First segment of a robot finger, from the knuckle to the next joint, 37 mm pin to pin. Both pins are 2 × 16 mm steel.

At the knuckle it turns on the palm's tongue, which is 9 mm wide. At its far end it carries the next segment, whose fork has a slot 9.6 wide. Both joints bend 90° toward the palm and must stop when straight. A 0.6 mm cord shuts the finger; it runs 4.8 mm to the palm side of each pin and pulls up to 41 N. At each pin a torsion spring, 4.4 wide and about 6 across with legs of 10 mm, opens the joint. One leg bears in this segment at either end. A rubber pad, 8 × 2, goes on the palm side.

Fingers stand 22 mm apart. They touch people's hands. We need 180 a year.

Cord hole, spring slots, fork and tongue all lie inside a piece 16 mm wide and 15 thick. Machining that 180 times a year is slow work, so I sinter it in PA12 and tumble it, which also softens it for the hand. The flanks are rounded 3.5 mm.

The upper end is a fork with cheeks of 3.2 mm, into which the pin is bonded. The lower end is a 9 mm tongue that turns freely on the next pin in a 2.3 mm hole. A slot of 4.9 mm in it houses the spring and leaves two cheeks of 2.05 mm. At 41 N they see 41 / (2 × 2 × 2.05) = 5 MPa under the pin.

A step on the tongue's back stops the next segment when straight. The cord has a 1.5 mm hole, and beside it a slot gives the springs' legs a wall to bear on. The pad sits 1 mm deep, so it cannot slide off sideways.

CAD program (CadQuery, mm):

```python
"""Finger base."""

import cadquery as cq

SEGMENTS = (37, 21, 17)
FINGER_W = 16
FINGER_R = 7.5
PIN_D = 2
CORD_ARM = 4.8
SPRING_WIRE = 0.55
SPRING_D = 5.5
SPRING_W = 4.4
PAD_D = 8
PAD_SUNK = 1
PAD_Z = -17

KNUCKLE_GAP, TONGUE_W, CORD_WAY, SPRING_ROOM = 8, 9, 1.5, SPRING_W + 0.5
PIVOT_R = CORD_ARM - 0.7


def finger_tongue():
    """The tongue that a segment turns on, around that pin. Its step stops the segment straight; the cord passes its rim, and the spring lies in its slot."""
    tongue = (
        cq.Workplane("YZ")
        .moveTo(-PIVOT_R, 0)
        .threePointArc((0, -PIVOT_R), (PIVOT_R, 0))
        .lineTo(PIVOT_R, 0.05)
        .lineTo(FINGER_R - 0.3, 0.05)
        .lineTo(FINGER_R - 0.3, KNUCKLE_GAP + 2)
        .lineTo(-PIVOT_R, KNUCKLE_GAP + 2)
        .close()
        .moveTo(0, 0)
        .circle(PIN_D / 2 + 0.15)
        .extrude(TONGUE_W / 2, both=True)
    )
    spring = cq.Workplane("YZ").circle(SPRING_D / 2 + SPRING_WIRE).extrude(SPRING_ROOM / 2, both=True)
    below = cq.Workplane("YZ").center(0, -PIVOT_R).rect(3 * PIVOT_R, 2 * PIVOT_R).extrude(SPRING_ROOM / 2, both=True)
    return tongue.cut(spring).cut(below)


length = SEGMENTS[0]
end = KNUCKLE_GAP - length

part = (
    cq.Workplane("YZ")
    .polyline([(-FINGER_R, FINGER_R), (FINGER_R, FINGER_R), (FINGER_R, end), (0, end), (-FINGER_R, end + 1.6)])
    .close()
    .extrude(FINGER_W / 2, both=True)
    .edges("|X and >Z")
    .fillet(FINGER_R - 0.1)
)
part = part.faces("|X").edges().filter(lambda e: e.Center().z > end + 1).fillet(3.5)

# the fork's slot
slot = (
    cq.Workplane("YZ")
    .polyline([(-10, 10), (10, 10), (10, 0), (0, 0), (0, -CORD_ARM - 0.9), (-10, -CORD_ARM - 2.6)])
    .close()
    .extrude(TONGUE_W / 2 + 0.3, both=True)
)
knuckle = cq.Workplane("YZ").circle(CORD_ARM + 0.9).extrude(TONGUE_W / 2 + 0.3, both=True)
part = part.cut(slot).cut(knuckle)

part = part.union(finger_tongue().translate((0, 0, -length)))

# the pin is bonded in the fork
pin_hole = cq.Workplane("YZ").circle((PIN_D + 0.2) / 2).extrude(FINGER_W / 2, both=True)

# From a pin: the cord's hole, and the slot whose back wall the spring's leg bears on.
cord_hole = cq.Workplane("XY").center(0, -CORD_ARM - 0.1).circle(CORD_WAY / 2).extrude(-length)
leg_slot = (
    cq.Workplane("XY")
    .center(0, (SPRING_D + SPRING_WIRE - CORD_WAY) / 2)
    .rect(SPRING_ROOM, CORD_WAY)
    .extrude(-length)
)

pad_seat = cq.Workplane("XZ", origin=(0, PAD_SUNK - FINGER_R, PAD_Z)).circle((PAD_D + 0.4) / 2).extrude(5)

result = part.cut(pin_hole).cut(cord_hole).cut(leg_slot).cut(pad_seat)
```
